Each of the four small lids on a water bath needs a handle that can be gripped with bare or gloved fingers while steam is underneath.

It stands on the lid's flat centre, 14 mm across, which gets close to 100 °C. An M4 x 6 screw comes up from below through the 0.8 mm sheet, so 5.2 mm of thread is left for the handle. Take that flat as datum; there are 30 mm of free height above it. The lid with everything on it weighs only about 0.25 N, but it gets dropped, wiped with ethanol, and unscrewed for cleaning now and then. 12,000 a year.

The handle must stay cool to the touch on a hot lid, so it is phenolic, which conducts little heat and doesn't soften at 100 °C. It is compression-moulded round a brass insert, because a steel screw undone now and then would wear a thread in the plastic. The pocket for the insert is 5 mm across and 6 deep, enough for the 5.2 mm of thread.

The foot is 11.5 mm across and stands inside the lid's flat. The neck widens to 12.5 mm over 11 mm of height. That is the draft, and it keeps fingers off the steel. Above it the head spreads to 22 mm, nearly 5 mm beyond the neck on each side, so a glove can hook under it.

The widest line, at 13.5 mm, is where the mould parts. The top is a shallow dome, 17 mm above the lid.

The model, in CadQuery:

```python
"""Knob."""

import cadquery as cq

KNOB_D, KNOB_H, KNOB_FOOT, KNOB_NECK, KNOB_BRIM = 22, 17, 11.5, 12.5, 13.5
INSERT_D, INSERT_L = 5, 6

# the domed top is level at the axis
dome_x = KNOB_D / 2 - 1.5
dome_h = KNOB_H - (KNOB_BRIM + 0.5)
dome_r = (dome_x**2 + dome_h**2) / (2 * dome_h)
dome_mid = (dome_x / 2, KNOB_H - dome_r + (dome_r**2 - (dome_x / 2) ** 2) ** 0.5)

result = (
    cq.Workplane("XZ")
    .polyline([
        (0, KNOB_H), (0, INSERT_L), (INSERT_D / 2, INSERT_L), (INSERT_D / 2, 0),
        (KNOB_FOOT / 2, 0), (KNOB_NECK / 2, KNOB_BRIM - 2.5),
        (KNOB_D / 2 - 0.1, KNOB_BRIM - 1), (KNOB_D / 2, KNOB_BRIM),
        (dome_x, KNOB_BRIM + 0.5),
    ])
    .threePointArc(dome_mid, (0, KNOB_H))
    .close()
    .revolve(360, (0, 0, 0), (0, 1, 0))
    .edges("%CIRCLE")
    .filter(lambda e: abs(e.radius() - KNOB_NECK / 2) < 0.01)
    .fillet(1.5)
)
```
